- Closes the rear of a small operating console and carries two electrical units inside it. It must come off for service.
- Datum: middle of the console's floor line, at the rear face.
- The console's side walls end in flanges with M4 nuts at 128 mm either side, 23 and 153 mm up.
- Room: 280 mm wide; a lip of the roof hangs down to 174 mm above the floor line.
- Modem: 90 × 60 × 24 mm, 150 g, two M4 threads 60 mm apart on its long middle line.
- Battery pack: 108 × 60 × 32 mm, 420 g, two M4 threads 80 mm apart likewise.
- Screen and modem give off about 9 W, which has to escape.
- Living-room use; 150 a year.

This is a lid with 570 g hanging on it, so a flat sheet is enough. It is laser-cut from 1.5 mm aluminium and powder-coated, with no fold.

At 278 × 170 mm it stays 1 mm inside the console on each side and 4 mm under the roof's lip. Four 4.5 mm holes meet the nuts in the flanges.

Modem and battery sit side by side, both centred 58 mm above the lower edge, with 4 mm between them. Both are screwed on from outside, so the lid comes away with its units once their leads are unplugged.

Warm air collects at the top. Thirteen slots of 30 × 4 mm therefore lie above the units, centred 133 mm up, and open about 1,500 mm². All holes and slots are cut in the same laser run, so they need no further operation.

The model, in CadQuery:

```python
"""Console back, seen from behind: x across from the middle, y up from the room's floor, z outward from the console's rear face. The brief's datum is at (0, 762, 0)."""

import cadquery as cq

CLEAR = {3: 3.4, 4: 4.5, 5: 5.5, 6: 6.6, 8: 9.0, 10: 11.0}


def both(size):
    return (-size, size)


SHEET = 1.5
CONSOLE_HALF, CONSOLE_FLOOR, CONSOLE_TOP = 140, 762, 947
LID_Y, LID_Z = 128, (785, 915)  # screws of the console's back
MODEM_AT = (-45, 820)
MODEM_SCREWS = 30
BATTERY_AT = (58, 820)
BATTERY_SCREWS = 40

units = [(y + side, z) for (y, z), half in ((MODEM_AT, MODEM_SCREWS), (BATTERY_AT, BATTERY_SCREWS)) for side in both(half)]

back = (
    cq.Workplane("XY", origin=(0, CONSOLE_FLOOR, 0))
    .box(2 * CONSOLE_HALF - 2, CONSOLE_TOP - CONSOLE_FLOOR - 15, SHEET, centered=(True, False, False))
    .edges("|Z")
    .fillet(3)
    .faces(">Z")
    .workplane(origin=(0, 0, 0))
    .pushPoints([(y, z) for y in both(LID_Y) for z in LID_Z] + units)
    .hole(CLEAR[4])
    .faces(">Z")
    .workplane(origin=(0, 895, 0))
    .rarray(12, 1, 13, 1)  # vents
    .slot2D(30, 4, 90)
    .cutThruAll()
)

result = back
```
